Fixed to the rear face of a crossbeam at y 1, this part keeps the beam square to a circuit breaker's truck while a screw moves the two 200 mm apart, and it tells the interlocks where the truck stands; 1,500 are needed a year. It slides through an opening of 41 x 10.6 in the truck at x -83, z 23 (x from the middle, y back from the front cover, z up from the rails), above wires that reach z 15.4. At both ends of the travel an 8 thick slide at x -95, y 58 must drop by 5 and a 12 x 20 bolt at x -79.5, y 107 must enter from above and hold 4.6 kN along y, while of two switches at y 125, one at each edge, the left is let go only at the start and the right only at the end; a hole in the beam at x -80, z 23 stays open.

One straight bar can guide the truck and signal its position, because every notch then keeps its place to the others. It is laser-cut from 10 mm mild steel S235, 40 wide and 344 long, and welded to the beam. In the truck's opening it has 0.5 at each side and 0.3 above and below.

Whatever works at both ends of the travel appears twice, 200 apart:

- **Bolt:** two holes of 15 x 26 leave 1.5 at its sides and 3 before and behind it, so it drops in even if the truck stands slightly off. Beside the rear hole at least 230 mm² remain, and 4,600 / 230 = 20 N/mm² on average.
- **Slide:** two notches, milled 5 deep from the top, have flanks of 35 degrees that lift it again as the truck moves off.

Each switch needs only one notch, 3 deep: in the left edge at y 125 and in the right edge at y 325. The bar runs on 11 past the last one. A small cut-out at the welded end leaves the beam's hole open.

CAD program (build123d, mm):

```python
"""Guide bar. Keeps the beam square to the truck. Its edges hold the position switches in, but for one notch each at the start and the end of the travel.
x = 0 is the middle of its width, at x -83 in the truck, and z = 0 the middle of its thickness, at z 23; y is counted from the front cover."""

import math
from build123d import *

def polar(radius, angle):
    return Vector(radius, 0).rotate(Axis.Z, angle)


def bearing_of(way):
    return math.degrees(math.atan2(way.Y, way.X))


def knee(start, first, end, second, side):
    """Where two links meet that hang from start and end; side 1 is left of the line between them."""
    span = (end - start).length
    return start + polar(first, bearing_of(end - start) + side * math.degrees(math.acos((first**2 + span**2 - second**2) / (2 * first * span))))


SIDES = (-1, 1)
SIDE_PLAY = 0.5
BEAM_FRONT = -2
BEAM_T = 3
BEAM_Z = 23
GUARD_RIVETS = [(s * 80, -9) for s in SIDES]
RACK_TRAVEL = 200
GUIDE_X = -83
GUIDE_T = 10
GUIDE_W = 40
GUIDE_END = 345
NOTCH = 3
POSITION_Y = 125
POLE_Y = 303
CONTACT_GAP = 11
WIPE = 3.5
MAIN, LEVER_PIVOT = Vector(142, 165), Vector(237, 83)
LEVER_T = 12
CRANK_R, TOGGLE_L, LEVER_FRONT = 36, 58, 100
LEVER_REAR = POLE_Y - LEVER_PIVOT.X
LEVER_TILT = math.degrees(math.atan((CONTACT_GAP + WIPE) / 2 / LEVER_REAR))
LEVER_PIN = LEVER_PIVOT + polar(LEVER_FRONT, 180 + LEVER_TILT)
CRANK_PIN = knee(MAIN, CRANK_R, LEVER_PIN, TOGGLE_L, -1)
CRANK_ANGLE = bearing_of(CRANK_PIN - MAIN)
SWING = CRANK_ANGLE - bearing_of(knee(MAIN, CRANK_R, LEVER_PIVOT + polar(LEVER_FRONT, 180 - LEVER_TILT), TOGGLE_L, -1) - MAIN)
ARM_ANGLE = 180 + SWING / 2
SLIDE_X = -95
SLIDE_T = 8
SLIDE_LIFT = 5
SLIDE_STUD = Vector(58, 180)
NOTCH_ROOT = 8
NOTCH_FLANK = 35
SLIDE_FOOT = BEAM_Z + GUIDE_T / 2 - SLIDE_LIFT
NOTCH_END = SLIDE_X + SLIDE_T / 2 + 2
OPENING_X = -92
BOLT_R = 38
BOLT_W = 20
BOLT_LEAD = 3
BOLT_PLAY = 1.5
BOLT_X, BOLT_PIN = OPENING_X + LEVER_T + SIDE_PLAY, MAIN + polar(BOLT_R, ARM_ANGLE)
CUT = Mode.SUBTRACT
RIGHT = (1, 0, 0)
UP = (0, 0, 1)


def outline(*corners):
    """A polygon; a third number is that corner's radius."""
    corners = [(c.X, c.Y) if isinstance(c, Vector) else c for c in corners]
    with BuildSketch() as sketch:
        Polygon(*[c[:2] for c in corners], align=None)
        for u, v, radius in (c for c in corners if any(c[2:])):
            fillet(sketch.vertices().sort_by_distance((u, v, 0))[0], radius)
    return sketch.sketch


def panel(u0, u1, v0, v1, radius=0):
    return outline(*[(u, v, radius) if radius else (u, v) for u, v in ((u0, v0), (u1, v0), (u1, v1), (u0, v1))])


def pad(u, v, wide, high, radius=0):
    return panel(u - wide / 2, u + wide / 2, v - high / 2, v + high / 2, radius)


def along_x(sketch, start, end, mode=Mode.ADD):
    """Extrudes a sketch in (y, z) into the piece that is being built."""
    extrude(Plane.YZ.offset(start) * sketch, end - start, dir=RIGHT, mode=mode)


def along_z(sketch, start, end, mode=Mode.ADD):
    """Extrudes a sketch in (x, y)."""
    extrude(Plane.XY.offset(start) * sketch, end - start, dir=UP, mode=mode)


def interlock_notch(y):
    """The section (y, z) of a notch in the guide bar, drawn on above it."""
    flank = math.radians(NOTCH_FLANK)
    apex = SLIDE_FOOT - BEAM_Z - NOTCH_ROOT * (1 / math.cos(flank) - 1)
    return outline((y, apex, NOTCH_ROOT), *[(y + s * 14, apex + 14 * math.tan(flank)) for s in SIDES[::-1]])


half = GUIDE_W / 2
with BuildPart() as bar:
    along_z(outline((-half, BEAM_FRONT + BEAM_T), (half, BEAM_FRONT + BEAM_T), (half, GUIDE_END, 5), (-half, GUIDE_END, 5)), -GUIDE_T / 2, GUIDE_T / 2)
    for s, y in zip(SIDES, (POSITION_Y, POSITION_Y + RACK_TRAVEL)):
        along_z(outline((s * half, y - 9), (s * (half - NOTCH), y - 2), (s * (half - NOTCH), y + 2), (s * half, y + 9)), -GUIDE_T, GUIDE_T, CUT)
    for y in (SLIDE_STUD.X, SLIDE_STUD.X + RACK_TRAVEL):  # the interlock slide drops in here
        along_x(interlock_notch(y), -half, NOTCH_END - GUIDE_X, CUT)
    for y in (BOLT_PIN.X, BOLT_PIN.X + RACK_TRAVEL):  # and the racking bolt here
        along_z(pad(BOLT_X - GUIDE_X, y, LEVER_T + 2 * BOLT_PLAY, BOLT_W + 2 * BOLT_LEAD, 1), -GUIDE_T, GUIDE_T, CUT)
    along_z(pad(GUARD_RIVETS[0][0] - GUIDE_X, BEAM_FRONT + BEAM_T, GUIDE_T, GUIDE_T, 2), -GUIDE_T, GUIDE_T, CUT)  # leaves the beam's hole open

result = bar.part
```
